In a screwdriver whose bit moves forward as it turns, this shaft carries torque from the clutch to a sliding sleeve. Distances run downward from the mouth of the clutch's socket.

- Clutch socket: hexagonal, 6.06 mm across flats, 9 mm deep. A 2 mm cross pin, 8 mm long and 4.5 mm inside the mouth, must keep the shaft from dropping out. It is tight in the shaft and loose in 2.1 mm holes through the socket's wall.
- Sleeve: its top moves between 12 and 92 mm. The first 12 mm of its bore is the same hexagon, and the bore is wider below. All 12 mm must drive at every position.
- With the sleeve fully up, its bore is closed at 113 mm.
- Torque 5.3 N m at 650 rpm, in greased surroundings.
- Number needed: 200 a year.

A shaft that drives while a sleeve slides along it needs the same section from end to end. Drawn hexagon bar has that already, so the part is a length of 6 mm hexagon in 42CrMo4, sawn and cross-drilled. The 0.06 mm of play in both sockets lets it slide.

Its length follows from the sleeve's lowest position: 9 mm in the socket, 92 mm to the sleeve, 12 mm of drive and 1 mm to spare make 114 mm. With the sleeve up, 8 mm remains to the closed end of its bore.

A hexagon's torsion modulus is 0.188 times the cube of its width across flats, so the shaft sees 5,300 / (0.188 × 6³) = 131 MPa in torsion, modest for this steel. The 2 mm hole lies 4.5 mm from the end, inside the socket. The pin there should only hold the shaft up, while the flats carry the torque. In 2.1 mm holes the pin would bear first: the play lets the shaft turn 1.0° before the flats meet, which moves the pin's ends 0.07 mm, and such holes leave them only 0.05 mm. The clutch's designer is therefore asked to open these holes to 2.5 mm; the 0.25 mm they then leave is enough for slightly undersize bar too. The shaft can then hang 0.25 mm lower, which still leaves 7.75 mm below it with the sleeve up.

CAD program (FreeCAD, mm):

```python
"""Drive shaft. Its upper end is at z = 0, on the floor of the clutch's socket, 9 mm above the mouth."""

import math

import FreeCAD as App
import Part
from FreeCAD import Vector

HEX_AF = 6
SOCKET_DEPTH = 9
DRIVE_PIN = (2, 8)
DRIVE_PIN_Z = 4.5
DRIVE_SHAFT_L = 114
Y = Vector(0, 1, 0)


def hexagon(flats, z=0):
    radius = flats / 2 / math.cos(math.pi / 6)
    corners = [
        Vector(radius * math.cos(i * math.pi / 3), radius * math.sin(i * math.pi / 3), z)
        for i in range(6)
    ]
    return Part.Face(Part.makePolygon(corners + corners[:1]))


shaft = hexagon(HEX_AF, -DRIVE_SHAFT_L).extrude(Vector(0, 0, DRIVE_SHAFT_L))
pin_hole = Part.makeCylinder(
    DRIVE_PIN[0] / 2, 2 * HEX_AF, Vector(0, -HEX_AF, DRIVE_PIN_Z - SOCKET_DEPTH), Y
)
shaft = shaft.cut(pin_hole)

result = shaft
Part.show(result)
```
